Twenty-four spindles and two guide rods pass through a 15 mm aluminium plate, and each needs a bearing there. The running shafts are 9.95 mm in diameter; the spindles turn at 60 rpm for a few turns at a time, and the rods slide 20 mm. The plate has reamed 13 mm holes at 18 mm pitch, with a 0.5 mm chamfer at the top. Taking its top as z = 0, a thrust bearing of 10 x 17 mm must be carried at z = 1.5 on each spindle and brings up to 240 N down. A flat support closes against the plate's underside, so nothing may project there. Side loads are small and the place is greased. That makes 1,040 pieces a year.

The motion is slow and short, so a plain bearing is enough, and at 18 mm pitch there is little room for a rolling one. I turn a flanged bush from phosphor bronze bar, which runs well on steel with grease. A thousand a year is an easy lathe job.

The body is 13.03 mm, a 0.03 mm press in the reamed hole. The bore is turned to 10 mm, and the press closes it by about 0.02 mm. That leaves about 0.03 mm for the shaft, which is enough for a slow, greased one. The body is 14 mm long and stops 1 mm short of the plate's underside, so the support can close flat.

The 1.5 mm flange sets the thrust bearing's height. At 16 mm across it leaves 2 mm to its neighbour and carries 240 N on about 98 mm² inside its chamfers, or 2.5 MPa. The load goes through the flange's rim into the plate, at about 7 MPa there, so the press fit doesn't have to hold it.

The model, in FreeCAD:

```python
"""Lower bush."""

import FreeCAD as App
import Part
from FreeCAD import Vector

PRESS = 0.03
PLATE_T = 15
BUSH_FLANGE = 1.5
SLEEVE_D = 10
LOWER_BUSH_D = 13

bore = SLEEVE_D
outside = LOWER_BUSH_D
length = PLATE_T - 1
flange_d = 16
flange = BUSH_FLANGE
edge = 0.3

bore_r = bore / 2
outside_r = (outside + PRESS) / 2
flange_r = flange_d / 2

# The half section (radius, z), with the bore and its lead-in
corners = [
    (bore_r, -length),
    (outside_r - edge, -length),
    (outside_r, -length + edge),
    (outside_r, 0),
    (flange_r - edge, 0),
    (flange_r, edge),
    (flange_r, flange - edge),
    (flange_r - edge, flange),
    (bore_r + edge, flange),
    (bore_r, flange - edge),
]
points = [Vector(r, 0, z) for r, z in corners]
section = Part.Face(Part.makePolygon(points + [points[0]]))

result = section.revolve(Vector(0, 0, 0), Vector(0, 0, 1), 360)
Part.show(result)
```
